A removable polypropylene tank needs four of these under it, 800 a year. On a table they carry it full, about 20 kg, and keep a valve and an air pipe that hang 37 mm below its underside off the surface. On the robot the tank rests on a gasket 12 mm above that underside, and the legs hang in a basin of disinfectant whose floor is 83 mm below it. The basin is 280 x 192 mm with 22 mm corner radii, and the legs stand 125 and 81 mm from its middle. They must not touch the floor, but if someone pushes the mist tube on top they must catch the walls within a few degrees, at up to 60 N each.

Standing on a table would need only some 40 mm. Catching the basin's walls asks for more, so the leg is 79 mm long and ends 4 mm above the floor, which leaves the gasket as the tank's only seat.

Polypropylene rod of 20 mm can be welded to the tank and stands the liquid. It leaves 5 mm to the basin's straight walls and about 2 mm in the rounded corners. With the tip about 91 mm below the gasket, the tank tilts roughly 3 degrees at most before the leg touches. A side load of 60 N at the tip bends it with 60 x 79 = 4.7 N m, or about 6 MPa.

Each leg is sawn, faced and given a 4 mm chamfer at the tip, which guides the tank into the basin. The remaining 12 mm face carries 100 N at under 1 MPa if the tank rocks onto two legs.

The model, in CadQuery:

```python
"""Tank leg. On a table the tank stands on four of these. On the housing the gasket is its only seat: the legs hang in the corners of the basin, and jam
against the walls if the mist tube is pushed, so that the tank tilts 3 degrees at most, and comes off only straight up."""

import cadquery as cq

SPIGOT_Z = 541
BASIN_Z = 458
TANK_LEG_D = 20
TANK_LEG_TIP = 4
TANK_LEG_L = SPIGOT_Z - BASIN_Z - 4  # they hang clear of the basin's floor

leg = (
    cq.Workplane("XY")
    .circle(TANK_LEG_D / 2)
    .extrude(-TANK_LEG_L)
    .faces("<Z")
    .edges()
    .chamfer(TANK_LEG_TIP)
)

result = leg
```
